A servo's flat lead passes through its housing wall, and users will pull it and bend it there. Design the piece that protects the lead and holds it at the wall.

The lead has four PVC cores of 1.3 mm side by side, joined by 0.6 mm webs, 5.2 mm wide in all. The wall is 1 mm thick. Its opening is 6.4 mm wide and 2.3 mm high, centred on the lead and split across its height between two housing parts that close on it. Taking the wall's outer face as datum, there is room inside for 8 x 4.4 mm up to 3.4 mm in. Outside, nothing is in the way.

A 20 N tug must not reach the solder joints. Dust should stay out. Quantity: 50,000 a year.

Because the wall opens in two halves, the piece can be a grooved plug dropped in sideways, with no clip. I mould it in TPU directly on to the lead. It bonds to the PVC over 13.5 x 7.8 = 105 mm², so a 20 N tug puts only 0.19 MPa on the bond.

The groove is 6.4 x 2.6 mm and as long as the wall is thick. The 2.3 mm opening squeezes it by 0.3 mm, which stops rattle and dust. A flange of 7.6 x 4 x 1.2 mm on each side keeps it from sliding. The inner one takes the tug: 20 N sheared over 18 x 1.2 mm is 0.9 MPa.

Outside, a 4.4 mm boot tapers from 6.9 x 3.3 to 6.3 x 2.5 mm. It grows softer toward its tip, so the lead bends over a length and not at the wall's edge.

The part in build123d (millimetres):

```python
"""Strain relief. Along -x from the outer face of the wall: flange and tapered boot; behind it the groove and a second flange.
It is moulded on to the lead and bonds to its PVC over 105 mm2, so a pull on the lead ends at the wall."""

from build123d import *

LEAD_IN = 0.3
WALL = 1
CORE_D = 1.3
CORE_WEB = 0.6
CORES = ("black", "red", "white", "orange")
FLANGE_W, FLANGE_H, FLANGE_T = 7.6, 4, 1.2
BOOT_L, BOOT_R, BOOT_ROOT, BOOT_TIP = 4.4, 0.6, (6.9, 3.3), (6.3, 2.5)
GROOVE_W = 6.4
GROOVE_H = 2.6


def lead_section():
    """The flat lead: four round cores, joined by webs."""
    with BuildSketch() as section:
        with GridLocations(CORE_D, 0, len(CORES), 1):
            Circle(CORE_D / 2)
        Rectangle((len(CORES) - 1) * CORE_D, CORE_WEB)
    return section.sketch


lead = lead_section()
with BuildPart() as relief:
    for x, (w, h), length in ((-FLANGE_T, (FLANGE_W, FLANGE_H), FLANGE_T), (0, (GROOVE_W, GROOVE_H), WALL), (WALL, (FLANGE_W, FLANGE_H), FLANGE_T)):
        with BuildSketch(Plane.YZ.offset(x)):
            RectangleRounded(w, h, LEAD_IN)
        extrude(amount=length)
    for x, size in ((-FLANGE_T, BOOT_ROOT), (-FLANGE_T - BOOT_L, BOOT_TIP)):
        with BuildSketch(Plane.YZ.offset(x)):
            RectangleRounded(*size, BOOT_R)
    loft()
    extrude(Plane.YZ * lead, FLANGE_T + BOOT_L, both=True, mode=Mode.SUBTRACT)

result = relief.part
```
